Three planets carry the full output torque of a small gearhead that turns a belt pulley, so 6,000 are needed a year.

- Pin: hardened, 2.01 mm across, 6.3 mm from the gearhead's axis. The planet turns on it at about 250 rpm.
- Sun: 21 teeth, module 0.3, 20 degrees, thinned by 0.02 mm.
- Ring: 63 teeth, root diameter 19.65 mm, tooth gaps widened by 0.04 mm.
- Room along the axis: 3.2 mm, between the output disc and the next carrier.
- Torque: 700 mNm at the output, in both directions. Each pin takes 700/(3 × 6.3) = 37 N, half of it from each mesh.
- Tilt: the belt can push a planet up to 0.055 mm toward the ring, and it must not jam.
- Backlash: the whole gearhead may have 1.5 degrees at most.
- Grease for life, no servicing, 0 to 60 °C.

With 21 teeth on the sun and 63 in the ring, the planet needs (63 − 21)/2 = 21. It is 3 mm wide, which fills the room but for 0.2 mm of play.

Each mesh carries 18.5 N. With 473 as the factor for steel teeth, the contact stress at the sun is 473 × √(2 × 18.5/(3 × 6.3)) = 660 MPa. The teeth therefore need a hard surface. The planet is turned and hobbed from 42CrMo4, then nitrided, which is done cool enough to distort bore and teeth very little.

The tilt decides the tooth room. A 6.9 mm tip diameter leaves 0.075 mm to the ring's roots. The teeth are thinned by 0.02 mm, so with the ring's 0.04 mm the flanks have 0.06/(2 tan 20°) = 0.08 mm. Both exceed 0.055 mm, and more thinning would only add backlash.

The plain 2.03 mm bore runs straight on the pin. Its pressure is 37/(2.01 × 3) = 6 MPa, low enough for greased steel at this speed.

The part in build123d (millimetres):

```python
"""Output planet."""

from math import acos, cos, degrees, radians, sin, tan
from build123d import *

TIGHT = 0.01
SLIDE = 0.02
MODULE = 0.3
PRESSURE = 20
BACKLASH = 0.02
TEETH = 21
OUTPUT_FACE = 3
PIN_HOLE = 2
PIN_D = PIN_HOLE + TIGHT
GEAR_D = MODULE * (TEETH + 2)
UP = (0, 0, 1)


def polar(r, angle):
    return r * cos(radians(angle)), r * sin(radians(angle))


def toothed(teeth, root_d, tip_d, thinned):
    """An involute outline with a tooth on +x."""
    pitch_r = MODULE * teeth / 2
    base_r, root_r, tip_r = pitch_r * cos(radians(PRESSURE)), root_d / 2, tip_d / 2

    def rolled(r):
        return degrees(tan(acos(base_r / r)) - acos(base_r / r))

    start = max(base_r, root_r)
    half = 90 / teeth - degrees(thinned / 2 / pitch_r) + rolled(pitch_r)
    flank = [(r, half - rolled(r)) for r in (start + (tip_r - start) * k / 4 for k in range(5))]
    foot, land = flank[0][1], flank[-1][1]
    with BuildLine() as tooth:
        for side in (-1, 1):
            Spline([polar(r, side * a) for r, a in flank])
            if start > root_r:
                Line(polar(root_r, side * foot), polar(start, side * foot))
        CenterArc((0, 0), tip_r, -land, 2 * land)
        CenterArc((0, 0), root_r, foot, 360 / teeth - 2 * foot)
    return Face(Wire([edge.rotate(Axis.Z, 360 * k / teeth) for k in range(teeth) for edge in tooth.edges()]))


GEAR = toothed(TEETH, MODULE * (TEETH - 2.5), GEAR_D, BACKLASH)
face = OUTPUT_FACE

with BuildPart() as p:
    extrude(GEAR, face, UP)
    Hole((PIN_D + SLIDE) / 2)

result = p.part
```
